Two screws from outside hold a lamp's round shade to a bracket within it. Each screw needs a thread, and the bracket must stand 4 mm off the wall. No hand can reach in to hold a loose nut.

- Bracket: steel sheet, 1.9 mm thick, with a 4.6 mm hole for each part.
- Shade: aluminium wall 1.2 mm thick, inside radius 33.3 mm.
- Screw: M3 × 6, button head, through the wall.
- Room: a 14 mm flange is centred 12 mm away, so stay within 5 mm of the screw's axis.
- The bracket is zinc plated afterwards.
- Two per lamp, 10,000 a year.

A bought round weld nut in mild steel does both jobs, thread and spacer, and once projection welded it needs no holding. It is bought unplated, so it welds cleanly and is plated with the bracket.

The body is 4 mm high, which is the stand-off. At 7 mm across it clears the flange by 1.5 mm. On a round wall a flat end touches at two edges only; here the middle stands just 0.18 mm off, so the screw pulls the thin wall in very little. A wider nut would leave a larger gap.

A pilot 4.5 mm across and 1 mm long centres the nut in the bracket's hole and stays within the sheet. The thread runs through body and pilot, and the screw reaches 4.6 mm into it.

The model, in CadQuery:

```python
"""Spacer nut."""

import cadquery as cq

SCREW_D = 3
SPACER_D, SPACER_H = 7, 4  # the body bears on the round wall, and its height is the stand-off
PILOT_D = 4.5
PILOT_L = 1

nut = (
    cq.Workplane("XY")
    .circle(SPACER_D / 2)
    .extrude(SPACER_H)
    .faces("<Z")
    .workplane()
    .circle(PILOT_D / 2)
    .extrude(PILOT_L)
    .faces("<Z")
    .workplane()
    .hole(SCREW_D)
)

result = nut
```
